At the tail of a quadcopter a 3 g video antenna must stand upright while the craft cruises with its nose 30° down, and must yield in a crash and spring back. Two round posts, 3.5 mm across and 20 mm tall between plates, stand 32 mm apart; the antenna's 3.8 mm stem, midway between them, passes a point 8.8 mm behind them and 19.5 mm above the lower plate, and runs 9 mm further down. Its two 1.1 mm leads go forward to sockets 6.75 mm ahead of the posts, 8.1 mm up and 3.8 mm either side of the middle. Propeller tips pass 4.5 mm outboard of each post's axis. It is fitted without tools, 3,000 times a year.

The antenna should bend away and come back, so its holder is soft: TPU, injection moulded. It spans both posts and pushes over them before the roof goes on. The sleeve bores are 3.2 mm on 3.5 mm posts, so they grip without screws. The sleeves' outer radius is 3 mm, which leaves 1.5 mm to the propeller tips.

The antenna's seat leans back 30°, so the antenna is upright in cruise. It is 3.5 mm across for a 3.8 mm stem and 12 mm deep, in a 6.6 mm collar blended into the body. A slanted core pull could mould it, but to spare the mould that for 3,000 a year, the seat is drilled afterwards.

Behind the post line the 15 mm high body is hollowed by a pocket 6.2 mm deep that opens forward. The seat breaks into it, and the two leads turn there towards their sockets. The pocket leaves 2 mm above and below, but only 1 mm at its lower rear edge, where the body is chamfered; TPU still fills that. It has 1° of draft. A solid block stays in its top to back the seat.

CAD program (build123d, mm):

```python
"""Tail holder. y runs forward and z up, with x = 0 midway between the posts; the posts' axes lie at y = -47.5, and the top
of the lower plate at z = 7.5. The pocket for the antenna leads opens forward."""

import math
from build123d import *

END_POST = (16, 47.5)
POST_D = 3.5
GRIP = 0.3  # by which a seat in TPU is smaller than what it holds
TAIL_BACK, TAIL_HALF, TAIL_FOOT, TAIL_HEAD, SLEEVE_R, TAIL_WALL = -56.2, 10.8, 12.3, 27.3, 3, 2
POCKET_DEPTH, POCKET_R, MAST_BOSS, SLEEVE_ROOT_R = 6.2, 1.5, (7.2, 8.1), 0.5
TAIL_LOW_EDGE, TAIL_HIGH_EDGE = (2.8, 4), (1.8, 1.6)  # chamfers: along, up
MAST, MAST_LEAN, COLLAR_D, COLLAR_UP, COLLAR_DOWN, COLLAR_BLEND = (-56.3, 27), 30, 6.6, 1.4, 7.5, 1.5
STEM_D = 3.8
MAST_BORE, MAST_DEPTH = STEM_D - GRIP, 12
DRAFT = 1
DOWN = (Align.CENTER, Align.CENTER, Align.MAX)


def band(circles):
    """The face inside a taut band that runs anticlockwise round circles (x, y, r); r < 0 is a hollow, 0 a corner."""
    normals = []
    for (x0, y0, r0), (x1, y1, r1) in zip(circles, circles[1:] + circles[:1]):
        ratio = (r0 - r1) / math.hypot(x1 - x0, y1 - y0)
        normals.append(math.atan2(y1 - y0, x1 - x0) - math.acos(round(ratio) if abs(ratio) > 1 - 1e-9 else ratio))
    on = lambda c, a: Vector(c[0] + c[2] * math.cos(a), c[1] + c[2] * math.sin(a))
    edges = []
    for k, circle in enumerate(circles):
        arrive, leave = normals[k - 1], normals[k]
        if circle[2]:
            sweep = (leave - arrive) % math.copysign(math.tau, circle[2])
            edges.append(Edge.make_three_point_arc(on(circle, arrive), on(circle, arrive + sweep / 2), on(circle, leave)))
        start, end = on(circle, leave), on(circles[(k + 1) % len(circles)], leave)
        if (end - start).length > 1e-4:
            edges.append(Edge.make_line(start, end))
    return Face(Wire(edges))


def mirrored(half):
    """The right half of a row of circles, radii or corners, followed by its left half."""
    return [*half, *((-c[0], *c[1:]) if isinstance(c, tuple) else c for c in half[::-1] if not (isinstance(c, tuple) and c[0] == 0))]


MAST_PLANE = Plane((0, *MAST), (1, 0, 0), (0, -math.sin(math.radians(MAST_LEAN)), math.cos(math.radians(MAST_LEAN))))
bored = True

x, y = END_POST[0], -END_POST[1]
with BuildPart() as holder:
    with BuildSketch(Plane.XY.offset(TAIL_FOOT)):
        add(band(mirrored([(TAIL_HALF, TAIL_BACK, 0), (x, y, SLEEVE_R),
                           (x - SLEEVE_R - SLEEVE_ROOT_R, y + SLEEVE_ROOT_R, -SLEEVE_ROOT_R)])))
    extrude(amount=TAIL_HEAD - TAIL_FOOT)
    with BuildSketch(Plane.YZ):
        for z, (along, up), way in ((TAIL_FOOT, TAIL_LOW_EDGE, 1), (TAIL_HEAD, TAIL_HIGH_EDGE, -1)):
            Polygon(*[(TAIL_BACK, z), (TAIL_BACK + along, z), (TAIL_BACK, z + way * up)][::way], align=None)
    extrude(amount=x, both=True, mode=Mode.SUBTRACT)
    with Locations(MAST_PLANE.offset(COLLAR_UP)):
        Cylinder(COLLAR_D / 2, COLLAR_UP + COLLAR_DOWN, align=DOWN)
    fillet(holder.edges().filter_by(GeomType.ELLIPSE).filter_by_position(Axis.X, -COLLAR_D, COLLAR_D), COLLAR_BLEND)
    with BuildSketch(Plane.XZ.offset(-y)):
        with Locations((0, (TAIL_FOOT + TAIL_HEAD) / 2)):
            RectangleRounded(2 * TAIL_HALF, TAIL_HEAD - TAIL_FOOT - 2 * TAIL_WALL, POCKET_R)
        with Locations((0, TAIL_HEAD)):
            Rectangle(*MAST_BOSS, align=(Align.CENTER, Align.MAX), mode=Mode.SUBTRACT)
    extrude(amount=POCKET_DEPTH, taper=DRAFT, mode=Mode.SUBTRACT)
    if bored:
        with Locations(MAST_PLANE.offset(COLLAR_UP)):
            Hole(MAST_BORE / 2, MAST_DEPTH)
    with Locations((x, y), (-x, y)):
        Hole(POST_D / 2 - GRIP / 2, 2 * TAIL_HEAD)

result = holder.part
```
